Under each motor of a spraying drone sits a round housing with electronics. It needs a cover that also carries the spray nozzle's rod.

Datum: the housing's axis, x pointing away from the aircraft.
- Housing: flat rim, 90 mm outside, M3 threads on a 79 mm circle at 45°.
- Rod: its 38 mm flange bolts on underneath, centred, with M3 threads on a 29 mm circle at 45°.
- Three signal lenses, 5 mm across, at x = -23 and y = -10, 0 and 10, reach 3 mm below the rim and must be seen.
- Rod and nozzle weigh under 0.2 kg: about 7.6 N at full thrust with an empty tank, when four rotors of 140 N lift only 14.7 kg.
- Water that gets into the housing must run out.
- The cover comes off for repairs. Pesticide drift, mud.
- Quantity: 1,200 a year.

Every interface is flat, so a flat disc does the job: 5052-H32 sheet, laser cut and anodised against the chemicals. It needs no bend and no machining.

The disc is 90 mm across, flush with the housing. At 2 mm thick it carries the 7.6 N of rod and nozzle easily, and the lenses still stand 1 mm proud below it, where mud can be wiped off them. Their holes are 5.5 mm, a quarter of a millimetre clear all round.

Eight 3.4 mm holes serve the two screw circles. The outer four leave 3.8 mm of metal to the edge. The rod's screws go in from above, so the rod can be fitted to the cover on the bench and both go up together. A 2.5 mm drain lies at x = 33.

The model, in build123d:

```python
"""Mount lid."""

import math
from build123d import *

CUT = Mode.SUBTRACT
UP = (Align.CENTER, Align.CENTER, Align.MIN)
CLEAR = {3: 3.4, 4: 4.5, 5: 5.5}
MOUNT_D = 90
LID_T = 2
LID_PCD = 79
PHASE_SLOT_X = 33
LENS_D, LENSES = 5, [(-23, y) for y in (-10, 0, 10)]
ROD_PCD = 29


def sin(angle):
    return math.sin(math.radians(angle))


def cos(angle):
    return math.cos(math.radians(angle))


def on_circle(diameter, count=4, start=45):
    return [(diameter / 2 * cos(start + k * 360 / count), diameter / 2 * sin(start + k * 360 / count)) for k in range(count)]


def barrel(diameter, start, end, end_diameter=None, mode=Mode.ADD):
    """A cylinder or cone between two points, in the part that is being built."""
    way = Vector(end) - Vector(start)
    with Locations(Plane(start, z_dir=way)):
        if end_diameter is None:
            Cylinder(diameter / 2, way.length, align=UP, mode=mode)
        else:
            Cone(diameter / 2, end_diameter / 2, way.length, align=UP, mode=mode)


def holes(diameter, places, z0, z1):
    for x, y in places:
        barrel(diameter, (x, y, z0), (x, y, z1), mode=CUT)


with BuildPart() as lid:
    Cylinder(MOUNT_D / 2, LID_T, align=UP)
    holes(CLEAR[3], on_circle(LID_PCD) + on_circle(ROD_PCD), 0, LID_T)
    holes(LENS_D + 0.5, LENSES, 0, LID_T)
    holes(2.5, [(PHASE_SLOT_X, 0)], 0, LID_T)  # drain

result = lid.part
```
